- Closes the rear of a sewer crawler's light bar, and comes off to reach the driver board and its plug.
- Datum: middle of the housing's seat; x across, y up.
- The housing's rear outline, to be matched: round ends of radius 19 at x ±57.5, y 3; an arch over them through y 39; straight undersides rising to a flat 39.2 mm wide at y 0, with corners rounded 6.5.
- Five M2 threads: (0, 27.5), (±34.5, 0), (±67.2, 15.5).
- A 1 mm silicone gasket lies between, to be squeezed to about 0.8.
- Largest openings behind it: 68 × 20 mm, and two of 22.5 mm.
- Tight at 1 bar, in sewage; it slides past pipe walls and roots.
- 150 a year.

The housing gives the outline and the screws' places; what remains is a lid stiff enough to press a soft gasket with only five small screws. I mill it from aluminium 6061 plate, 3.1 mm thick, and anodise it.

Pressure doesn't decide the thickness: even over the bar's full height at its middle, 39 mm, 1 bar gives 0.75 × 0.1 × 39² / 3.1² = 12 MPa. The gasket does, since the screws along an edge are up to 69 mm apart and the plate must carry their force between them. Whether it seals evenly there is to be tested under water.

The M2 heads are countersunk flush, and the outer edge is rounded by 1 mm, so nothing catches on roots or joints. The countersinks take 1.1 mm of the thickness, which leaves 2 mm under each head. The inner face stays plain and flat for the gasket.

CAD program (CadQuery, mm):

```python
"""Lamp back."""

import cadquery as cq
from math import acos, atan2, cos, degrees, hypot, radians, sin

CLEAR = {1.6: 1.8, 2: 2.2, 2.5: 2.7, 3: 3.4, 4: 4.5, 6: 6.1}  # clearance drills
SUNK_HEAD = 2.24  # ISO 10642: head diameter over thread diameter
LAMP_BACK_T = 3.1
LAMP_EDGE = 1
LAMP_END, LAMP_END_R, LAMP_TOP, LAMP_SEAT, LAMP_SEAT_R = (57.5, 3), 19, 39, 19.6, 6.5
LAMP_RIM = [(LAMP_END[0] + 15.8 * cos(radians(a)), LAMP_END[1] + 15.8 * sin(radians(a))) for a in (52, -82)]
LAMP_SCREWS = [(0, 27.5), (0, 9), *[(s * x, z) for s in (-1, 1) for x, z in [(42, 20.5), (34.5, 0), *LAMP_RIM]]]
LAMP_BACK_SCREWS = [LAMP_SCREWS[k] for k in (0, 3, 4, 7, 8)]


def polar(r, angle):
    return r * cos(radians(angle)), r * sin(radians(angle))


def tangent_point(point, centre, r, side):
    """Where a line from the point touches the circle."""
    dx, dy = point[0] - centre[0], point[1] - centre[1]
    x, y = polar(r, degrees(atan2(dy, dx) + side * acos(r / hypot(dx, dy))))
    return centre[0] + x, centre[1] + y


LAMP_WING = tangent_point((LAMP_SEAT, 0), LAMP_END, LAMP_END_R, 1)  # where the sloping underside meets the round end


def lamp_outline():
    rise = LAMP_TOP - LAMP_END_R - LAMP_END[1]
    drop = (LAMP_END[0] ** 2 - rise ** 2) / (2 * rise)  # of the arch's centre, under those of the ends
    x, y = polar(LAMP_END_R, degrees(atan2(drop, LAMP_END[0])))
    x, y = LAMP_END[0] + x, LAMP_END[1] + y
    return (
        cq.Workplane("XY")
        .moveTo(-x, y)
        .threePointArc((0, LAMP_TOP), (x, y))
        .threePointArc((LAMP_END[0] + LAMP_END_R, LAMP_END[1]), LAMP_WING)
        .lineTo(LAMP_SEAT, 0)
        .lineTo(-LAMP_SEAT, 0)
        .lineTo(-LAMP_WING[0], LAMP_WING[1])
        .threePointArc((-LAMP_END[0] - LAMP_END_R, LAMP_END[1]), (-x, y))
        .close()
    )


seat_corners = cq.selectors.BoxSelector((-LAMP_SEAT - 1, -0.1, 0), (LAMP_SEAT + 1, 0.1, LAMP_BACK_T))

back = (
    lamp_outline()
    .extrude(LAMP_BACK_T)
    .edges("|Z")
    .edges(seat_corners)
    .fillet(LAMP_SEAT_R)
    .faces(">Z")
    .edges()
    .fillet(LAMP_EDGE)
    .faces(">Z")
    .workplane(origin=(0, 0, LAMP_BACK_T))
    .pushPoints(LAMP_BACK_SCREWS)
    .cskHole(CLEAR[2], SUNK_HEAD * 2, 90)
)

result = back
```
